Design the fixed jaw face of a clamp that lifts steel plate up to 22 mm thick, with surfaces up to 35 HRC.

It sits on a flat face 31 mm wide, between two side plates. In that face is a recess 20 mm across and 10.5 mm deep, its rim chamfered 0.5 mm. An M6 screw comes up through the recess floor and ends 2 mm below the face. Opposite, a toothed cam 14 mm wide presses the plate on, 0.5 to 5.5 mm below the recess axis. The throat is 31 mm wide from the seat to the withdrawn cam, and the thickest plate must still go in.

At full load the squeeze is 26 kN, and half the plate's weight, 4.9 kN, drags down on this face. Proof is double. The face must not let the plate creep in any direction. Yearly need: 4,000, for rain and scale.

The throat leaves 31 - 22 = 9 mm at most, so the pad stands 7 mm proud and plate of 22 mm enters with 2 mm to spare. At 28 mm across it fits between the side plates and surrounds every contact point of the cam.

I make it a round part, so that it is turned, teeth included. The teeth are rings at 3 mm pitch and 1.3 mm deep, with 45 degree flanks a pointed tool can cut. Rings hold in every direction, and the pad can't be fitted the wrong way round. The steel is 16MnCr5, case hardened: the teeth must bite 35 HRC plate, while the core stays tough.

A spigot of 19.8 x 10 mm takes the drag in the recess. Between the chamfers it bears over 9 mm: 4.9 kN / 178 mm² = 28 MPa. It stops 0.5 mm short of the floor, so the shoulder carries the squeeze. The M6 thread in it is 9.5 mm deep, and the screw only keeps the pad in place.

The model, in CadQuery:

```python
"""Pad. Its shoulder lies on z = 0, its ring teeth point up, and its spigot is tapped."""

from math import radians, tan
import cadquery as cq

PAD_D = 28
PAD_H = 7
SPIGOT_D = 19.8
SPIGOT_H = 10
SEAT_EDGE = 0.5
PAD_THREAD = 6
TAP_DEPTH, CORE_D, CORE_DEPTH, DRILL_ANGLE = 9.5, 5, 11.5, 140
TOOTH_PITCH, TOOTH_LAND, PAD_RINGS, RING_R = 3, 0.4, 5, 0.5

flank = (TOOTH_PITCH - TOOTH_LAND) / 2
rings = [(RING_R + k * TOOTH_PITCH + step, PAD_H - drop) for k in range(PAD_RINGS)
         for step, drop in ((-TOOTH_LAND / 2, 0), (TOOTH_LAND / 2, 0), (TOOTH_PITCH / 2, flank))]
bore = [(0, CORE_DEPTH + CORE_D / 2 / tan(radians(DRILL_ANGLE / 2))), (CORE_D / 2, CORE_DEPTH), (CORE_D / 2, TAP_DEPTH),
        (PAD_THREAD / 2, TAP_DEPTH), (PAD_THREAD / 2, 0)]
pad = (
    cq.Workplane("XZ")
    .polyline([*[(r, depth - SPIGOT_H) for r, depth in bore], (SPIGOT_D / 2 - SEAT_EDGE, -SPIGOT_H), (SPIGOT_D / 2, SEAT_EDGE - SPIGOT_H),
               (SPIGOT_D / 2, 0), (PAD_D / 2, 0), *rings[:0:-1], (0, PAD_H)])
    .close()
    .revolve(360, (0, 0, 0), (0, 1, 0))
)

result = pad
```
